Turning the slotted barrel of a flush cabinet latch swings this part behind a fixed strike and so holds the door.

All sizes are from the axis of the latch's barrel:
- The barrel ends in an 8 mm square, 1.8 mm long, with an M5 thread in it. The screw's head is 9.5 mm across.
- The strike's edge is 32 mm away, and its back lies 0.5 mm ahead of the plane where the part seats. The door jamb is 50 mm away.
- A quarter turn must free the door.
- The door weighs 4 kg; a 1 g jolt in transport loads the part with 20 N where it grips the strike.
- Bare hands reach past it during service. It slides on painted steel, indoors.

Needed: 400 a year.

A flat strip does this job. I cut it by laser from 2 mm DC01. The barrel's square is 1.8 mm long, so at 2 mm the screw clamps the cam and not the end of the barrel.

From the axis it reaches 42 mm: 10 mm behind the strike, and 8 mm short of the jamb. It is 18 mm wide, so after a quarter turn only 9 mm points toward the strike and the door is free.

The weak section is at the square hole, where 18 - 8.3 = 9.7 mm of width is left. 20 N on a lever of about 33 mm gives some 100 MPa there, which DC01 bears, though a hard pull on a locked door could bend it. The hole has 0.15 mm of play on each side. All four corners are rounded by 6 mm, and the cam is tumbled and zinc plated, since paint would rub off.

The model, in CadQuery:

```python
"""Latch cam."""

import cadquery as cq

HEAVY_SHEET = 2
CAM_LENGTH = 42
CAM_W = 18
CAM_SQUARE = 8

result = (
    cq.Workplane("XY", origin=((CAM_W / 2 - CAM_LENGTH) / 2, 0, -HEAVY_SHEET))
    .rect(CAM_LENGTH + CAM_W / 2, CAM_W)
    .extrude(HEAVY_SHEET)
    .edges("|Z")
    .fillet(6)
    .cut(
        cq.Workplane("XY", origin=(0, 0, -HEAVY_SHEET))
        .rect(CAM_SQUARE + 2 * 0.15, CAM_SQUARE + 2 * 0.15)
        .extrude(HEAVY_SHEET)
    )
)
```
